This bracket carries a rocking wheel arm on the side wall of a delivery robot. Take the pivot axis at the arm's middle plane as datum. The wall is 45 mm inboard, with an M12 hole on the axis and M8 holes 34 mm to each side, 28 mm up. The 20 mm pin has its nut inside the wall. The arm is 45 mm wide over its bushes; its 42 mm wide wings are 6 mm above the axis out to 44 mm, then slope down 20 degrees, and must stop solid at 20 degrees of swing. Two 25 mm buffers with M6 studs, up to 35 mm long, stand on the wings 35 mm from the axis. Wheels bring 440 N upward 68 mm outboard, and 350 N sideways 140 mm below. A flange overhangs 59 mm up, the shell's skin leans from 1 mm outboard at 60 mm up to 24 mm at 90, and a tyre passes 37 mm outboard. Yearly need: 400.

A fork holds the pin at both ends, so I mill one from 6061 with a 45.4 mm gap. Both eyes are reamed in line before the gap is opened.

The stops follow from the wing: at 20 degrees its knee is 44 sin 20 + 6 cos 20 = 20.7 mm up, so the gap narrows there to 33 mm and leaves a ledge on each side. The narrower slot still gives the 25 mm buffers room to bulge. Its roof is 41 mm up, which suits the 35 mm buffers. The bridge above is 14 mm thick and passes 4 mm under the flange.

About the bridge's top edge at the wall, the loads make 440 x 113 + 350 x 195 = 118 N m. The pin's M12 thread, 55 mm below that edge, could hold that alone with 2.1 kN; two M8 screws help. The outer cheek ends 34 mm outboard, clear of the tyre, and rises to a peak that leans 30 degrees to clear the skin. Anodising finishes it.

CAD program (FreeCAD, mm):

```python
"""Hanger."""

import math
import FreeCAD as App
import Part
from FreeCAD import Vector

SIDES = (-1, 1)
LEAF_X = 250
SADDLE_WING_Z = 6
PIN_D = 20
HANGER_OUT, HANGER_L, HANGER_GAP, HANGER_EYE_R = 34, 96, 45.4, 17
BRIDGE_UNDER, BRIDGE_TOP, PEAK_Z, PEAK_FOOT, PEAK_LEAN = 41, 55, 96, 7, 30
BUFFER_Y = 35
BUFFER_WAY = 33
HANGER_BOLT_Y = 34
HANGER_BOLT_Z = 28
BACKING_T = 6
SWING, WING_KNEE = 20, 44  # at 20 degrees of swing a wing's sloped tip lies flat on the hanger's ledges
LEDGE_Z = WING_KNEE * math.sin(math.radians(SWING)) + SADDLE_WING_Z * math.cos(math.radians(SWING))
THICK = 3
PAN_HALF = 205
PITCHES = {3: 0.5, 4: 0.7, 5: 0.8, 6: 1, 8: 1.25, 12: 1.75}
THREAD_DEPTH = {4: 10, 5: 12, 6: 15, 8: 15.5}
X, Y, Z = Vector(1, 0, 0), Vector(0, 1, 0), Vector(0, 0, 1)


def tan(degrees):
    return math.tan(math.radians(degrees))


HANGER_IN = PAN_HALF - LEAF_X
HANGER_SCREWS = [Vector(HANGER_IN - THICK - BACKING_T, s * HANGER_BOLT_Y, HANGER_BOLT_Z) for s in SIDES]
BUFFER_SEATS = [Vector(0, s * BUFFER_Y, BRIDGE_UNDER) for s in SIDES]


def block(xs, ys, zs):
    return Part.makeBox(xs[1] - xs[0], ys[1] - ys[0], zs[1] - zs[0], Vector(xs[0], ys[0], zs[0]))


def holes(places, into, d, depth=8, start=0):
    return [Part.makeCylinder(d / 2, depth, place + into * start, into) for place in places]


def tap_drill(d):
    return round(d - PITCHES[d] + 0.001, 1)


def tapped(places, into, d, start=0):
    """Blind threads, drilled three pitches deeper than they are tapped."""
    return (holes(places, into, d, THREAD_DEPTH[d], start)
            + holes(places, into, tap_drill(d), THREAD_DEPTH[d] + 3 * PITCHES[d], start))


def outline(x, *corners):
    """A face across X through corners (y, z, radius)."""
    points = [Vector(x, y, z) for y, z, radius in corners]
    arcs = []
    for i, p in enumerate(points):
        radius = corners[i][2]
        a = (points[i - 1] - p).normalize()
        b = (points[(i + 1) % len(points)] - p).normalize()
        half = a.getAngle(b) / 2
        reach = radius / math.tan(half)
        middle = p + (a + b).normalize() * (radius / math.sin(half) - radius)
        arcs.append((p + a * reach, middle, p + b * reach))
    edges = []
    for i, arc in enumerate(arcs):
        edges.append(Part.Arc(*arc).toShape())
        edges.append(Part.LineSegment(arc[2], arcs[(i + 1) % len(arcs)][0]).toShape())
    return Part.Face(Part.Wire(edges))


def symmetric(x, *half):
    return outline(x, *half, *((-c[0], *c[1:]) for c in half[::-1] if c[0]))


def hanger_outline():
    return symmetric(HANGER_IN, (0, -HANGER_EYE_R - 3, HANGER_EYE_R), (HANGER_L / 2, 8, 10), (HANGER_L / 2, BRIDGE_TOP - 3, 4), (0, PEAK_Z, 16))


span = (-HANGER_L, HANGER_L)
hanger = hanger_outline().extrude(X * (HANGER_OUT - HANGER_IN))
hanger = hanger.cut(Part.makeCylinder(PIN_D / 2, 2 * HANGER_L, X * -HANGER_L, X))
hanger = hanger.makeChamfer(0.4, [e for e in hanger.Edges if isinstance(e.Curve, Part.Circle) and e.isClosed()])
hanger = hanger.cut(block((-HANGER_GAP / 2, HANGER_GAP / 2), span, (-PEAK_Z, LEDGE_Z)))
hanger = hanger.cut(block((-BUFFER_WAY / 2, BUFFER_WAY / 2), span, (LEDGE_Z, BRIDGE_UNDER)))

peak = [(HANGER_IN, BRIDGE_TOP), (PEAK_FOOT, BRIDGE_TOP), (PEAK_FOOT + (PEAK_Z - BRIDGE_TOP) * tan(PEAK_LEAN), PEAK_Z), (HANGER_IN, PEAK_Z)]
profile = Part.makePolygon([Vector(x, -HANGER_L, z) for x, z in peak + peak[:1]])
hanger = hanger.cut(Part.Face(profile).extrude(Y * (2 * HANGER_L)))

for hole in tapped(HANGER_SCREWS, X, 8, THICK + BACKING_T) + holes(BUFFER_SEATS, Z, 6, 20):
    hanger = hanger.cut(hole)

result = hanger.removeSplitter()
Part.show(result)
```
